This housing is the wrist of a rover's arm: it swings on a pitch reducer and holds the drive that rolls the gripper. The origin is where the axes cross, x along the tool and z along the pitch axis.

- The pitch reducer's output face is at z = -49: 42 mm diameter, a 14 mm pilot, six M4 threads on a 30 mm circle. Its fixed flange, 76 mm in diameter, lies behind that, and the forearm's face is at z = -74. Keep rain off the gap.
- The roll drive goes in from the front: body 52 mm in diameter and 56 mm long, its flange bedding at x = 30, four M3 screws on a 62 mm circle.
- A 5 mm cable enters from behind, through a split rubber bush for a 16 mm hole.
- With the arm folded, another link passes 42 mm from the pitch axis, in the direction 52° from +x toward +y, up to z = -50.

The joint peaks at 54 N m. Two a year.

Two drives at right angles, a hood and a cable entry make an awkward block to mill. At two a year it is sintered from PA12 and left open at z = 35 for a screwed lid, so the drive's screws and cable can be reached.

The walls are 4 mm, but the two that carry drives are 8 mm. At the pitch reducer, 54 N m puts 600 N on each of six screws. Bare nylon would creep under their heads, so the holes are 6.9 mm and take melted-in steel sleeves of 7 mm. Each then bears on 56 mm² of nylon, at 11 MPa. The front wall has a 52.5 mm bore and four 4 mm holes for melted-in M3 inserts.

A hood reaches back over the reducer's flange to z = -72, 2 mm short of the forearm, and sheds the rain. It is cut away on the +y side, where the folded link passes. The cable's 16 mm hole sits in the rounded rear.

CAD program (CadQuery, mm):

```python
"""Wrist housing. x is the tool's axis and z the pitch axis."""

import math
import cadquery as cq

PLATE = 6
HEAVY = 8
LOWER_DROOP = 3.9
TOOL_DIP = 34
LOWER_Y, TOOL_Y = 54, 112  # near face of the lower link, middle plane of the gripper
SPINE_T = 10
BIG = dict(nose=10, proud=4)  # strain wave unit, size 25
SMALL = dict(flange_d=76, flange=14, nose=9, proud=3, out_pcd=30, pilot=14)  # size 17
WRIST_SEAT = 1
LIMITER_D = 7
BIG_NECK = BIG["proud"] + BIG["nose"]  # from the output face to the flange
SMALL_L = SMALL["proud"] + SMALL["nose"] + SMALL["flange"]
FORE_Y = LOWER_Y + HEAVY - BIG_NECK - SPINE_T - PLATE  # near face of the forearm
WRIST_R = 48
WRIST_NOSE = 30
WRIST_FAR = 35
WRIST_WALL = 4
WRIST_LID_SCREWS = [(x, s * y) for x, y in ((-27, 31), (22, 40)) for s in (-1, 1)]
ROLL_D = 52
ROLL_PCD = 62


def polar(r, angle):
    return r * math.cos(math.radians(angle)), r * math.sin(math.radians(angle))


WRIST_FLOOR = FORE_Y + PLATE - WRIST_SEAT + SMALL_L - TOOL_Y  # the pitch reducer's output face, from the gripper's plane
WRIST_HOOD = FORE_Y + PLATE + 2 - TOOL_Y
WRIST_LEAD, WRIST_SLOT = (155, 12, 16), (8, 26, 16, 3)  # angle from the tool, height, diameter; the slot's place and size


def wrist_shape(inset, nose, bottom, height):
    r = WRIST_R - inset
    return (
        cq.Workplane("XY", origin=(-r, 0, bottom))
        .box(nose + r, 2 * r, height, centered=(False, True, False))
        .edges("|Z and >X").fillet(3)
        .edges("|Z and <X").fillet(r - 0.5)
    )


floor = cq.Workplane("XY", origin=(0, 0, WRIST_FLOOR))
inside = cq.Workplane("XY", origin=(0, 0, WRIST_FLOOR + HEAVY))
far = cq.Workplane("XY", origin=(0, 0, WRIST_FAR))
front = cq.Workplane("YZ", origin=(WRIST_NOSE, 0, 0))

housing = wrist_shape(0, WRIST_NOSE, WRIST_FLOOR, WRIST_FAR - WRIST_FLOOR)
housing = housing.union(wrist_shape(0, WRIST_NOSE + 14, WRIST_HOOD, WRIST_FLOOR - WRIST_HOOD + 2))
housing = housing.cut(floor.circle(SMALL["flange_d"] / 2 + 2).extrude(WRIST_HOOD - WRIST_FLOOR))

# clears the lower link when stowed
clearance = (
    cq.Workplane("XY", origin=(0, 0, WRIST_HOOD))
    .transformed(rotate=(0, 0, -TOOL_DIP - LOWER_DROOP))
    .center(0, 24)
    .box(200, 100, LOWER_Y + HEAVY + 3 - TOOL_Y - WRIST_HOOD, centered=(True, False, False))
)
housing = housing.cut(clearance)

housing = housing.cut(wrist_shape(WRIST_WALL, WRIST_NOSE - HEAVY, WRIST_FLOOR + HEAVY, WRIST_FAR - WRIST_FLOOR))
housing = housing.union(inside.pushPoints(WRIST_LID_SCREWS).circle(5).extrude(WRIST_FAR - WRIST_FLOOR - HEAVY))
housing = housing.cut(far.pushPoints(WRIST_LID_SCREWS).circle(2.3 / 2).extrude(-11))

housing = housing.cut(floor.circle((SMALL["pilot"] + 0.3) / 2).extrude(HEAVY))
housing = housing.cut(floor.polarArray(SMALL["out_pcd"] / 2, 0, 360, 6).circle((LIMITER_D - 0.1) / 2).extrude(HEAVY))

housing = housing.cut(front.circle((ROLL_D + 0.5) / 2).extrude(-HEAVY))
housing = housing.cut(front.polarArray(ROLL_PCD / 2, 45, 360, 4).circle(4 / 2).extrude(-HEAVY))

slot = (
    cq.Workplane("XZ", origin=(0, -WRIST_R, 0))
    .center(*WRIST_SLOT[:2])
    .slot2D(*WRIST_SLOT[2:])
    .extrude(-WRIST_WALL / 2)
)
housing = housing.cut(slot)

lead = (
    cq.Workplane(cq.Plane(origin=(0, 0, WRIST_LEAD[1]), xDir=(0, 0, 1), normal=(*polar(1, WRIST_LEAD[0]), 0)))
    .workplane(offset=WRIST_R + 1)
    .circle(WRIST_LEAD[2] / 2)
    .extrude(-2 * WRIST_WALL)
)
housing = housing.cut(lead)

result = housing
```
